Right rear quarter of the head skin of a plush unicorn.
- Datum: where the neck's axis meets the neck seam.
- Below, a neck band of 22 mm outer radius laps inside it.
- In front, it is sewn to cheek and forehead in a plane 4 mm ahead of the datum. The head there is 48 mm to the side and 94 mm high. Three felt forelocks, each 9 mm wide, are caught in that seam, centred 10 to 28 mm to the right.
- On the centre plane it meets its left counterpart. A felt mane is caught in that seam, along an arc of about 47 mm radius centred 7 mm ahead and 47 mm up.
- An ear with a 36 mm root is sewn on just behind the front seam, 22 mm to the right and 84 mm up, sloping down and outward.
- Loose fibre fills the head, which must stay light because it sways on a spring.
- A child may pull the ear, the mane or a forelock with 90 N.
- 100,000 a year.

All three edges are set by seams, so what is left to decide is how the back of the head rounds off between them. I make it one piece of 1 mm short-pile polyester plush, cut flat with 6 mm allowances that turn inside. Splitting it would put another seam beside the ear, where the pull comes.

From the full 48 mm half width at the front seam it closes to a blunt back 39 mm behind the neck's axis. The centre edge follows the mane's arc, so the felt stands out evenly along it. At the bottom the edge runs round the neck at 23 mm outer radius, which leaves 22 mm inside for the band.

The fibre presses the flat cloth into shape, so nothing stiff is needed and the head stays light. Whether the seams hold 90 N is to be tested.

CAD program (build123d, mm):

```python
"""Right poll. x points forward, y to the left and z up along the neck; the brief's datum lies at (50, 0, 58)."""

import math
from bisect import bisect
from functools import cache
from itertools import accumulate
from build123d import *

BODY_PITCH = 15  # the spine falls toward the chest
BODY = Pos(-3, 0, 113.5) * Rot(0, BODY_PITCH, 0)  # x along the spine, z along the neck
SHOULDER_X, HIP_X = 38, -74
WAIST_X = -5  # a seam where the spine bends
NECK_X = 50
NECK_R = 23
NECK_Z0 = 50
NECK_Z1 = 58
TAIL_X = -55
CLOTH = 1.0  # short-pile polyester plush
BELLY_Z = -21  # belly seam
EAR_SEAM_X, BRIDGE_X, GUSSET_HALF, GUSSET_Z = 54, 105, 19, 90  # the head's seams lie in planes
FAR = 200  # beyond every panel
TRUNK = [
    (-106, 9, -106, 3, 3, 0, 2), (-106, 28, -106, -15, 33, 0, 2.3), (-86, 48, -86, -30, 44, -0.1, 2.4), (-49, 66, -53, -32, 41, 0.1, 2.6),
    (-15, 52, -16, -40, 37, 0.05, 2.6), (12, 38, 18, -40, 36, -0.1, 2.5), (23, 37, 48, -28, 37, -0.2, 2.4), (26, 38, 69, 5, 27, 0, 2.1),
    (27, 41, 73, 28, NECK_R, 0, 2), *[(NECK_X - NECK_R, z, NECK_X + NECK_R, z, NECK_R, 0, 2) for z in (45, 51, 60, 70)]]
TRUNK_WRINKLES = dict(depth=1.1, pitch=19, slant=(1, 0, -0.45), between=(0.34, 0.7), wander=0.5)
HEAD = [
    (11, 107, 11, 101, 3, 0, 2), (11, 126, 11, 82, 22, 0, 2.1), (29, 147, 29, 64, 38, 0, 2.2), (56, 155, 56, 59, 52, -0.2, 2.4),
    (83, 149, 83, 62, 47, -0.15, 2.5), (99, 124, 99, 65, 34, -0.15, 2.6), (103, 111, 103, 66, 30, 0, 2.8), (120, 111, 120, 66, 26, 0, 2.8),
    (134, 105, 134, 73, 18, 0, 2.6), (134, 92, 134, 86, 3, 0, 2.2)]
PEAK_HIGH, PEAK_BEHIND, PEAK_AHEAD, PEAK_ASIDE = 12.5, 22, 14, 15  # the tail's spring lifts the rump to a soft peak: its height, and how far it spreads
CUFF_R = 21
HEM_R, HEM_Z = 17, 2.4  # the hem is drawn in under the cuff ring's flange
HOOF_ROLL, CUFF_BLEND = 7, (24, 44)  # each hoof leans in with its splayed leg; between these heights the sleeve turns with it
FORE = dict(
    x=SHOULDER_X, root_y=39, root_r=19, track=61, pitch=23, toe=1,
    rows=[(36, 19, 36, -19, 19, 19), (42, 19, 39, -19, 19, 19), (62, 17, 42, -19, 17, 22), (78, -8, 44, -24, 12, 28), (81, -36, 45, -39, 11, 31), (85, -57, 43, -56, 14, 31)],
    wrinkles=dict(depth=1.7, pitch=17, slant=(0.25, -0.2, 1), between=(0.17, 0.8), wander=1.3),
    strip=0.35, bow=25, knee=42, lean=10)  # its spring
HIND = dict(
    x=HIP_X, root_y=43, root_r=20, track=82, pitch=-1, toe=-10,
    rows=[(40, 20, 40, -20, 20, 20), (47, 20, 44, -20, 20, 20), (62, 20, 52, -22, 21, 19), (77, 6, 60, -21, 17, 18), (88, -15, 61, -21, 9, 18), (97, -34, 54, -37, 21, 20), (103, -52, 52, -54, 23, 22), (108, -72, 56, -72, 23, 23)],
    wrinkles=dict(depth=1.3, pitch=25, slant=(-0.45, 0.3, 1), between=(0.2, 0.82), wander=1.2),
    strip=0.45, bow=42, knee=66, lean=5)  # its spring
LEGS = dict(fore=FORE, hind=HIND)
EAR = [(-3, 17.5, -3, -19, 2.8, 3), (3, 19.5, 3, -17.5, 3.2, 4), (11, 21.5, 15, -12, 5, 5.5), (20, 21.5, 24, -3, 5.5, 5.2), (28, 19.5, 30.5, 6, 4.4, 4), (33, 17.5, 34.5, 9.5, 3, 3), (33.4, 15.5, 34.1, 11.5, 1.8, 1.8)]
EAR_FULL, EAR_DISH, EAR_DISH_AT, EAR_DISH_R = 2.6, 2.2, (14, 6), 8  # the lining sinks in to a hollow
HORN_LEAN = -34
HORN = [(9.5, -10), (11.9, 1), (9.3, 10), (9.4, 15.5), (6.9, 21.5), (6.2, 26), (3.5, 31.5), (3.5, 34.5), (2.4, 38)]  # radius, height: waists and bulges in turn
HORN_TOP = 39.5
MOUTH_X = -6.5
DECK_TOP = -1.6
DECK = 1.8
GRIPS = [(-19.5, 19), (-12, 22.5), (-4, 22.5)]
GRIP_CREST = 1.9
TREAD = (16, 16)
TREAD_SQUEEZE = 0.2
DECK_UNDER = DECK_TOP - DECK
TREAD_TOP = DECK_UNDER + TREAD_SQUEEZE
RING_Z = 10
ANKLE_RIVET_Z = 20
DRAFT = 1
FOOT, HANGING = (Align.CENTER, Align.CENTER, Align.MIN), (Align.CENTER, Align.CENTER, Align.MAX)


def sin(degrees):
    return math.sin(math.radians(degrees))


def cos(degrees):
    return math.cos(math.radians(degrees))


def leg_frame(leg):
    """At the leg's root on the centre plane, z up along the leg."""
    return Pos((BODY * Pos(leg["x"], 0, 0)).position) * Rot(0, -leg["pitch"], 0)


def ankle(leg, side, share=1):
    """The turn of a hoof on its leg, about the ankle rivets, seen from the middle of the cuff at the hoof's widest line."""
    return Pos(0, 0, ANKLE_RIVET_Z) * Rot(0, -share * leg["toe"], 0) * Rot(share * side * HOOF_ROLL, 0, 0) * Pos(0, 0, -ANKLE_RIVET_Z)


def leg_length(leg):
    """From the root to the hoof's widest line, so that the lowest grip stands on the floor."""
    hoof = leg_frame(leg) * ankle(leg, 1)
    crests = [(x - MOUTH_X, (TREAD_TOP + depth) * sin(DRAFT) - TREAD[1] / 2, GRIP_CREST - depth) for x, depth in GRIPS]
    return (min((hoof * Pos(crest)).position.Z for crest in crests) - GRIP_CREST) / cos(leg["pitch"])


def cuff_frame(leg, side, share=1):
    """Of the cuff ring, in the leg's frame."""
    return Pos(0, side * leg["track"], -leg_length(leg)) * ankle(leg, side, share)


def blend(rows, t):
    """The row at t (0 to 1) on the cubic B-spline that the guide rows steer."""
    spans = len(rows) - 3
    knots, k = [0] * 3 + list(range(spans + 1)) + [spans] * 3, min(int(t * spans), spans - 1)
    near = list(rows[k:k + 4])
    for level in (1, 2, 3):
        for j in range(3, level - 1, -1):
            f = (t * spans - knots[j + k]) / (knots[j + k + 4 - level] - knots[j + k])
            near[j] = [a + (b - a) * f for a, b in zip(near[j - 1], near[j])]
    return near[3]


def wrinkle(p, along, turn, depth, pitch, slant, between, wander):
    """Height of the folds of slack cloth at p; they die away at both ends of their stretch."""
    s, f = p.dot(Vector(slant)), min(max((along - between[0]) / (between[1] - between[0]), 0), 1)
    return depth * min(2 * math.sin(math.pi * f) ** 2, 1) * math.sin(math.tau * s / pitch + wander * math.sin(2 * turn + s / 14))


def rings(rows, plane, count, wrinkles=None, around=30, fine=600):
    """Rings of points at even steps along a stuffed shape. A row: two points in the seam plane, the depth to each side of it, belt, fullness."""
    samples = [blend(rows, k / fine)[:6] for k in range(fine + 1)]
    run, grid = [0, *accumulate(map(math.dist, samples, samples[1:]))], []
    for along in (i / (count - 1) for i in range(count)):
        k = min(bisect(run, along * run[-1]), fine) - 1
        au, av, bu, bv, plus, minus, belt, full = blend(rows, (k + (along * run[-1] - run[k]) / (run[k + 1] - run[k])) / fine)
        middle, ring = plane.from_local_coords(((au + bu) / 2, (av + bv) / 2, 0)), []
        for turn in (math.tau * (j / around - 0.25) for j in range(around)):
            r = (abs(math.cos(turn)) ** full + abs(math.sin(turn)) ** full) ** (-1 / full)
            c, d = r * math.cos(turn), r * math.sin(turn)
            f = (1 + c + belt * (1 - c * c)) / 2
            p = plane.from_local_coords((bu + (au - bu) * f, bv + (av - bv) * f, d * (plus + minus) / 2 + d * d * (plus - minus) / 2))
            ring.append(p + (p - middle).normalized() * wrinkle(p, along, turn, **wrinkles) if wrinkles else p)
        grid.append(ring)
    return grid


def stuffed(grid, inset):
    """The solid lofted through the rings, with its face moved in by inset."""
    wires, n = [], len(grid[0])
    for i, ring in enumerate(grid):
        before, after = grid[max(i - 1, 0)], grid[min(i + 1, len(grid) - 1)]
        points = [p - (ring[(j + 1) % n] - ring[j - 1]).cross(after[j] - before[j]).normalized() * inset for j, p in enumerate(ring)]
        if i in (0, len(grid) - 1):  # the ends stay flat
            normal = (ring[n // 3] - ring[0]).cross(ring[-n // 3] - ring[0]).normalized()
            level = sum(p.dot(normal) for p in points) / n
            points = [p + normal * (level - p.dot(normal)) for p in points]
        loop, step = points + points[:3], n // 3
        way = lambda j: (8 * (loop[j + 1] - points[j - 1]) - (loop[j + 2] - points[j - 2])) / 12
        wires.append(Wire([Edge.make_spline(loop[j:j + step + 1], [way(j), 0.99 * way(j + step)], parameters=list(range(step + 1)), scale=False) for j in range(0, n, step)]))
    return Solid.make_loft(wires)


def both_sides(rows):
    return [(*row[:5], *row[4:]) for row in rows]


def peak(p):
    """How far the tail's spring lifts the cloth at p."""
    along = ((p.X - TAIL_X) / PEAK_AHEAD) ** 2 if p.X > TAIL_X else ((TAIL_X - p.X) / PEAK_BEHIND) ** 3
    return Vector(0, 0, PEAK_HIGH * math.exp(-along - (p.Y / PEAK_ASIDE) ** 2) * (p.Z > 0))


@cache
def trunk(inset):
    from_neck = [[p + peak(p) for p in ring[::-1]] for ring in rings(both_sides(TRUNK), Plane.XZ, 60, TRUNK_WRINKLES)[::-1]]
    return stuffed(from_neck, inset)


@cache
def skull(inset):
    return stuffed(rings(both_sides(HEAD), Plane.XZ, 36), inset)


@cache
def head_shape(inset):
    with BuildPart() as head:
        add(skull(inset))
        with Locations((NECK_X, 0, NECK_Z0)):
            Cylinder(NECK_R - inset, GUSSET_Z - NECK_Z0, align=FOOT, rotation=(0, 0, 45))
    return head.part


@cache
def body_shape(pair, inset):
    """The trunk with the roots of one pair of legs."""
    leg = LEGS[pair]
    with BuildPart() as body:
        add(trunk(inset))
        with Locations((leg["x"], 0, 0)):
            Cylinder(leg["root_r"] - inset, 2 * leg["root_y"] + 8, rotation=(90, 0, 20))
    return body.part


@cache
def sleeve_shape(pair, inset):
    leg = LEGS[pair]
    length, upright = leg_length(leg), cuff_frame(leg, 1, 0).inverse()
    cuff = [(leg["track"] + CUFF_R, z - length, leg["track"] - CUFF_R, z - length, CUFF_R, CUFF_R) for z in (22, 13, 4, -7)]
    turns = [cuff_frame(leg, 1, k / 20) * upright for k in range(21)]
    share = lambda p: min(max((CUFF_BLEND[1] - p.Z - length) / (CUFF_BLEND[1] - CUFF_BLEND[0]), 0), 1)
    grid = [[(turns[round(20 * share(p))] * Pos(p)).position for p in ring] for ring in rings([(*row, 0, 2) for row in leg["rows"] + cuff], Plane.YZ, 44, leg["wrinkles"])]
    with BuildPart() as hem:
        with Locations(cuff_frame(leg, 1) * Pos(0, 0, RING_Z - CLOTH + inset)):
            Cylinder(2 * CUFF_R, CUFF_R, align=HANGING)
            Cylinder(HEM_R - inset, CUFF_R, align=HANGING, rotation=(0, 0, 90), mode=Mode.SUBTRACT)
    with BuildPart() as sleeve:
        add(stuffed(grid, inset))
        add(hem.part, mode=Mode.SUBTRACT)
    return sleeve.part


@cache
def ear_shape(inset):
    dish = lambda p: Vector(0, 0, EAR_DISH * math.exp(-(math.dist((p.X, p.Y), EAR_DISH_AT) / EAR_DISH_R) ** 2) * (p.Z > 0))
    return stuffed([[p - dish(p) for p in ring] for ring in rings([(*row, 0, EAR_FULL) for row in EAR], Plane.XY, 22)], inset)


@cache
def horn_shape(inset):
    profile = [(r - inset, h) for r, h in HORN]
    with BuildPart() as horn:
        with BuildSketch(Plane.YZ.rotated((0, HORN_LEAN, 0))):
            with BuildLine():
                for k in range(0, len(profile) - 1, 2):
                    ThreePointArc(profile[k:k + 3])
                TangentArc((0, HORN_TOP - inset), profile[-1], tangent=(1, 0))
                Polyline((0, HORN_TOP - inset), (0, profile[0][1]), profile[0])
            make_face()
        revolve(axis=Axis((0, 0, 0), (sin(HORN_LEAN), 0, cos(HORN_LEAN))))
    return horn.part


def between(shape, x=(-FAR, FAR), y=(-FAR, FAR), z=(-FAR, FAR), less=()):
    """What lies of a shape between these seam planes, less other shapes."""
    with BuildPart() as part:
        add(shape)
        with Locations((x[0], y[0], z[0])):
            Box(x[1] - x[0], y[1] - y[0], z[1] - z[0], align=Align.MIN, mode=Mode.INTERSECT)
        for other in less:
            add(other, mode=Mode.SUBTRACT)
    return part.part


def sleeve_cut(pair, face):
    leg = LEGS[pair]
    return sleeve_shape, [pair], dict(x=(0, FAR) if face == "front" else (-FAR, 0), y=(leg["root_y"], FAR), z=(HEM_Z - leg_length(leg), FAR))


PANELS = {
    "poll": (head_shape, [], dict(x=(-FAR, EAR_SEAM_X), y=(0, FAR), z=(NECK_Z1, FAR))),
    "cheek": (head_shape, [], dict(x=(EAR_SEAM_X, FAR), y=(GUSSET_HALF, FAR), z=(NECK_Z1, FAR))),
    "forehead": (head_shape, [], dict(x=(EAR_SEAM_X, BRIDGE_X), y=(-GUSSET_HALF, GUSSET_HALF), z=(GUSSET_Z, FAR))),
    "muzzle": (head_shape, [], dict(x=(BRIDGE_X, FAR), y=(-GUSSET_HALF, GUSSET_HALF))),
    "chin": (head_shape, [], dict(x=(EAR_SEAM_X, BRIDGE_X), y=(-GUSSET_HALF, GUSSET_HALF), z=(NECK_Z1, GUSSET_Z))),
    "shoulder": (body_shape, ["fore"], dict(x=(WAIST_X, FAR), y=(0, FORE["root_y"]), z=(BELLY_Z, NECK_Z0))),
    "haunch": (body_shape, ["hind"], dict(x=(-FAR, WAIST_X), y=(0, HIND["root_y"]), z=(BELLY_Z, FAR))),
    "fore belly": (trunk, [], dict(x=(WAIST_X, FAR), z=(-FAR, BELLY_Z))),
    "hind belly": (trunk, [], dict(x=(-FAR, WAIST_X), z=(-FAR, BELLY_Z))),
    "ear": (ear_shape, [], dict(x=(-1, FAR), z=(-FAR, 0))),
    "ear lining": (ear_shape, [], dict(x=(-1, FAR), z=(0, FAR))),
    "horn": (horn_shape, [], dict(y=(0, FAR), z=(0, FAR))),
    **{f"{pair}leg {face}": sleeve_cut(pair, face) for pair in LEGS for face in ("front", "back")},
}


@cache
def panel(name):
    """One panel of cloth as it lies in the stuffed toy, up to its seam lines. It is cut flat, with its allowances."""
    shape, which, seams = PANELS[name]
    return between(shape(*which, 0), less=[shape(*which, CLOTH)], **seams)


def make_left_poll():
    return panel("poll")


piece = make_left_poll()
about = Plane.XZ

with BuildPart() as twin:
    add(piece)
    mirror(about=about, mode=Mode.REPLACE)

result = twin.part
```
